- Carries a servo motor's rotor and encoder disc, and drives a pulley or coupling at up to 5,000 rpm and 0.0955 N m.
- Datum: the motor's mounting face, z rearwards.
- Output end: 6 mm h6 from z -16, flat 0.5 mm deep and 11.5 mm long. It is exposed to dust and splashes.
- The motor's front opening is 8.6 mm wide, up to z -0.8.
- Front bearing 7 x 14 x 5 at z 0 to 5; inner ring 8.9 mm outside.
- Rotor sleeve: bore 7 mm, z 6.7 to 19.5, bonded, fitted from behind.
- Rear bearing 5 x 11 x 5 at z 27 to 32; inner ring 6.9 mm outside. It fixes the shaft endways.
- Disc hub: bore 4.52 mm, z 32 to 36.7, drawn against the rear bearing by an M2 screw on the axis.
- Tip loads: 34 N sideways, 14 N along the axis.
- 20,000 a year.

The exposed end calls for stainless steel, and a clamped pulley and ground bearing seats call for a hard one, so it is 420: turned, hardened, and ground between centres.

The diameters step down from one collar, so every piece goes on from its own end. The 8.6 mm collar, z 5 to 6.7, stops the front bearing on one side and the rotor sleeve on the other, and stays below the inner ring's 8.9 mm. A 6.4 mm neck makes the shoulder for the rear bearing. Both bearing seats are 0.004 mm over size for a light press. Small reliefs at the shoulders let the grinding wheel run out.

Bending is worst at the step down to 6 mm: 34 × 13.5 = 459 N mm, or 22 MPa before notch effects. The given bores set the sizes, not strength.

The tail ends at z 36.4, 0.3 mm short of the hub's floor, so the screw clamps the bearing.

CAD program (FreeCAD, mm):

```python
"""Shaft."""

import math
import FreeCAD as App
import Part
from FreeCAD import Vector

LEAD_IN = 0.3
FIT = 0.02  # play of the rotor sleeve's bonded seat, on the diameter
JOURNAL_GRIP = 0.004  # k5 under the bearings
M2_SEMS = (2, 0.4, 3.5, 1.3, 3.8, 0.4)
M2 = M2_SEMS[0]
FRONT_BEARING = (7, 14, 5, 8.9, 12)  # 687ZZ, its outer ring slides in the housing
REAR_BEARING = (5, 11, 5, 6.9, 9.4)  # 685ZZ, located both ways
FRONT_BEARING_Z = 0
REAR_BEARING_Z = 27
HOLE_BREAK = 0.15
SHEETS = 34
SHEET_T = 0.35
STACK = SHEETS * SHEET_T
CORE_END_Z = 19.4  # rear end of the stator's sheet stack; the rotor sleeve is placed from its front end
CORE_Z = CORE_END_Z - STACK
SHAFT_D = 6
SHAFT_OUT = 16
TIP_CHAMFER = 0.5
FLAT_DEPTH, FLAT_L, FLAT_CHAMFER = 0.5, 11.5, 0.3
CENTRE_D, CENTRE_DEPTH, CENTRE_MOUTH = 1, 2, 2
SHOULDER_Z = -2.5
COLLAR_D = 8.6
SLEEVE_SEAT_D = 7
NECK_D = 6.4
RELIEF_W, RELIEF_DEPTH = 0.8, 0.15  # grinding reliefs
TAIL_D = 4.5  # the hub's seat, over which the rear bearing passes freely
SHAFT_END_Z = 36.4
TAIL_THREAD = 4.5
MAGNET_L = 12
SLEEVE_LIP_T = 0.8
SLEEVE_Z = CORE_Z - SLEEVE_LIP_T
HUB_Z = REAR_BEARING_Z + REAR_BEARING[2]


def lean(depth, draft):
    return depth * math.tan(math.radians(draft))


def section(points):
    """Half section of a round piece, from (radius, z) corners."""
    corners = [Vector(r, 0, z) for r, z in points]
    return Part.Face(Part.makePolygon(corners + corners[:1]))


def tapped(d, pitch, depth):
    """A blind tapped hole down from z = 0: thread, two pitches of core hole, and the drill's point."""
    core, floor = (d - pitch) / 2, -depth - 2 * pitch
    half = section([(0, 0), (d / 2, 0), (d / 2, -depth), (core, -depth), (core, floor), (0, floor - lean(core, 20))])
    return half.revolve(Vector(0, 0, 0), Vector(0, 0, 1), 360)


def shaft_profile():
    """(radius, z) corners from the tip to the tail."""
    end, front, collar = SHAFT_D / 2, (FRONT_BEARING[0] + JOURNAL_GRIP) / 2, COLLAR_D / 2
    seat, neck, rear = (SLEEVE_SEAT_D - FIT) / 2, NECK_D / 2, (REAR_BEARING[0] + JOURNAL_GRIP) / 2
    collar_z, seat_end = FRONT_BEARING_Z + FRONT_BEARING[2], CORE_Z + MAGNET_L
    return [
        (end - TIP_CHAMFER, -SHAFT_OUT), (end, TIP_CHAMFER - SHAFT_OUT), (end, SHOULDER_Z),
        (front - LEAD_IN, SHOULDER_Z), (front, SHOULDER_Z + LEAD_IN), (front, collar_z - RELIEF_W),
        (front - RELIEF_DEPTH, collar_z - RELIEF_W), (front - RELIEF_DEPTH, collar_z), (collar, collar_z), (collar, SLEEVE_Z),
        (seat - RELIEF_DEPTH, SLEEVE_Z), (seat - RELIEF_DEPTH, SLEEVE_Z + RELIEF_W), (seat, SLEEVE_Z + RELIEF_W),
        (seat, seat_end), (neck, seat_end + 2 * LEAD_IN), (neck, REAR_BEARING_Z),
        (rear - RELIEF_DEPTH, REAR_BEARING_Z), (rear - RELIEF_DEPTH, REAR_BEARING_Z + RELIEF_W), (rear, REAR_BEARING_Z + RELIEF_W),
        (rear, HUB_Z - 2 * LEAD_IN), (TAIL_D / 2, HUB_Z), (TAIL_D / 2, SHAFT_END_Z - LEAD_IN), (TAIL_D / 2 - LEAD_IN, SHAFT_END_Z),
    ]


def flat_cutter():
    """What the flat takes off the tip: rounded at its inner end, chamfered at the tip."""
    x, y, z = SHAFT_D / 2 - FLAT_DEPTH, -SHAFT_D, FLAT_L - SHAFT_OUT - FLAT_DEPTH
    inner, outer = Vector(x, y, z), Vector(x + 2 * FLAT_DEPTH, y, z)
    round_end = Part.Arc(inner, Vector(x + FLAT_DEPTH, y, z + FLAT_DEPTH), outer).toShape()
    sides = Part.makePolygon([
        outer,
        Vector(outer.x, y, -SHAFT_OUT - FLAT_CHAMFER),
        Vector(x - 2 * FLAT_CHAMFER, y, -SHAFT_OUT - FLAT_CHAMFER),
        Vector(x, y, -SHAFT_OUT + FLAT_CHAMFER),
        inner,
    ])
    return Part.Face(Part.Wire([round_end] + sides.Edges)).extrude(Vector(0, 2 * SHAFT_D, 0))


def countersink(radius, z, direction):
    """A 60 degree countersink from its mouth at z."""
    return Part.makeCone(radius, 0, radius / math.tan(math.radians(30)), Vector(0, 0, z), Vector(0, 0, direction))


half = section([(0, -SHAFT_OUT), *shaft_profile(), (0, SHAFT_END_Z)])
shaft = half.revolve(Vector(0, 0, 0), Vector(0, 0, 1), 360)
shaft = shaft.cut(flat_cutter())
shaft = shaft.cut(Part.makeCylinder(CENTRE_D / 2, CENTRE_DEPTH, Vector(0, 0, -SHAFT_OUT)))
shaft = shaft.cut(countersink(CENTRE_MOUTH / 2, -SHAFT_OUT, 1))
# Thread for the hub's screw, with a centre
shaft = shaft.cut(tapped(*M2_SEMS[:2], TAIL_THREAD).translated(Vector(0, 0, SHAFT_END_Z)))
shaft = shaft.cut(countersink(M2 / 2 + HOLE_BREAK, SHAFT_END_Z, -1))

result = shaft.removeSplitter()
Part.show(result)
```
